Inside our robot's hollow forearm a 16 mm torch cable runs along the axis, next to the motor leads. It turns and slides as the wrist moves. Separate it from the leads, and keep dust from the torch end out of the elbow.

Stations run from the shoulder inside the rotary coupling at the back:
- 0 to 9 mm: the coupling's nose, with a 28.5 mm bore. It stands still.
- 258 to 273 mm: a rubber bush with a 27.6 mm hole, which fills the forearm's bore and rolls with it, 190° each way.
- Between them: a sleeve of 50 mm bore, in which a lead bundle of 8 mm must also fit.

The leads may press sideways with about 10 N. Your part is pushed in from the front. Plan on 400 a year.

A plain tube is enough, so I take stock acetal tube of 28 x 24 mm, saw it to 273 mm and break the edges. Acetal lets the cable slide and turn, and runs dry in the coupling's nose.

The 28 mm outside suits both supports. The rubber bush is 0.4 mm smaller and grips it, so the tube rolls with the forearm and the joint is dust-tight. In the nose it has 0.5 mm of play and turns freely. The 24 mm bore leaves 4 mm all round the cable, and outside the tube 11 mm remains for the leads.

The length puts the rear end about 2 mm short of the shoulder, so it can't jam, and the front end 2 mm past the bush. With 10 N at the middle of the 250 mm span it bends about 0.1 mm, so it needs no support between.

The model, in build123d:

```python
"""Guide tube, with its front end toward +z. The shoulder inside the coupling, station 0, is at z = 60.2."""

from functools import cache
from build123d import *

GUIDE_TUBE = (24, 28)
GUIDE_TUBE_X = (62, 335)


def anticlockwise(points):
    return sum(a[0] * b[1] - b[0] * a[1] for a, b in zip(points, points[1:] + points[:1])) > 0


def outline(points, bevel=False):
    """A sketch through the corners, each rounded (or chamfered) by its third number."""
    points = points if anticlockwise(points) else points[::-1]
    with BuildSketch() as sketch:
        Polygon(*[p[:2] for p in points], align=None)
        for u, v, size in [p for p in points if p[2:] and p[2]]:
            (chamfer if bevel else fillet)(sketch.vertices().sort_by_distance((u, v, 0))[0], size)
    return sketch.sketch


def revolved(profile):
    return solid_of_revolution(tuple(profile))


@cache
def solid_of_revolution(profile):
    with BuildPart() as body:
        revolve(Plane.XZ * outline([(p[0] / 2, *p[1:]) for p in profile], bevel=True), Axis.Z)
    return body.part


def cut(*solids):
    add(list(solids), mode=Mode.SUBTRACT)


def tube(bore, d, z0, z1, edge=0):
    return [(bore, z0), (d, z0, edge), (d, z1, edge), (bore, z1)]


def drill(holes):
    for kinds in (("seat", "seal"), ("relief", "sink"), ("drill", "blind", "ream"), ("tap", "nut", "port")):
        if tools := [Plane(h.at, z_dir=h.along) * revolved(h.profile()) for h in holes if h.kind in kinds]:
            cut(*tools)


profile = tube(*GUIDE_TUBE, *GUIDE_TUBE_X)
holes = ()

with BuildPart() as piece:
    add(revolved(profile))
    drill(holes)

result = piece.part
```
